In a holding brake, this is the plate that springs push against the friction disc and a magnet pulls back. It must slide freely along the axis without turning.

The magnet's face is the datum, z = 0. It has an inner pole up to 44 mm diameter, a coil from 44 to 70, and an outer pole up to 91. Six 7 mm springs push out of it on radius 40. Three fixed sleeves, 8 mm across and 9.9 long, stand on the same radius at 0, 120 and 240 degrees; a fixed plate rests on their ends. Between that plate and yours lies the friction disc, 5 mm thick, rubbing from 54 to 70 mm diameter. A hub 32 mm across turns through the middle.

With the magnet on, the disc needs 0.3 mm of freedom, within 0.06. Spring force is 500 N, braking torque on your face 4 N m, and its turning play should stay under 0.2 degrees. The room is 108 mm across. 3,000 a year.

The sleeves, the disc and the freedom fix the thickness: 9.9 - 5 - 0.3 = 4.6 mm. Sleeve, disc and this plate share the 0.06 mm, so I hold it to 0.02. Rolled sheet is neither flat nor even enough for that, so the blank is laser-cut from 5 mm S235 and ground on both faces.

Mild steel carries the flux. It crosses the plate from the inner to the outer pole, and at 44 mm diameter the section is π × 44 × 4.6 = 636 mm², a little more than the inner pole area that it faces.

The bore is 34 mm, 1 mm clear of the hub all round. The outside is 94 mm, so it covers the outer pole and leaves about 3 mm of steel outside the guide holes. These are reamed to 8.1 mm: 0.1 mm of play on a 40 mm radius is 0.14 degrees, and the plate still slides. The 4 N m puts only 33 N on each sleeve. The ground faces stay bare, so no coating adds to the thickness.

The part in CadQuery (millimetres):

```python
"""Armature."""

import cadquery as cq

BRAKE_D = 90
BRAKE_R = 40
BRAKE_SCREW_ANGLES = (0, 120, 240)
ARMATURE_T = 4.6
BRAKE_PLATE_BORE = 34
SPACER_D = 8
GUIDE_PLAY = 0.1

BRAKE_PLATE_D, ARMATURE_GUIDE = BRAKE_D + 4, SPACER_D + GUIDE_PLAY


def make_armature():
    return (
        cq.Workplane("XY")
        .circle(BRAKE_PLATE_D / 2)
        .circle(BRAKE_PLATE_BORE / 2)
        .polarArray(BRAKE_R, BRAKE_SCREW_ANGLES[0], 360, len(BRAKE_SCREW_ANGLES))
        .circle(ARMATURE_GUIDE / 2)
        .extrude(ARMATURE_T)
    )


result = make_armature()
```
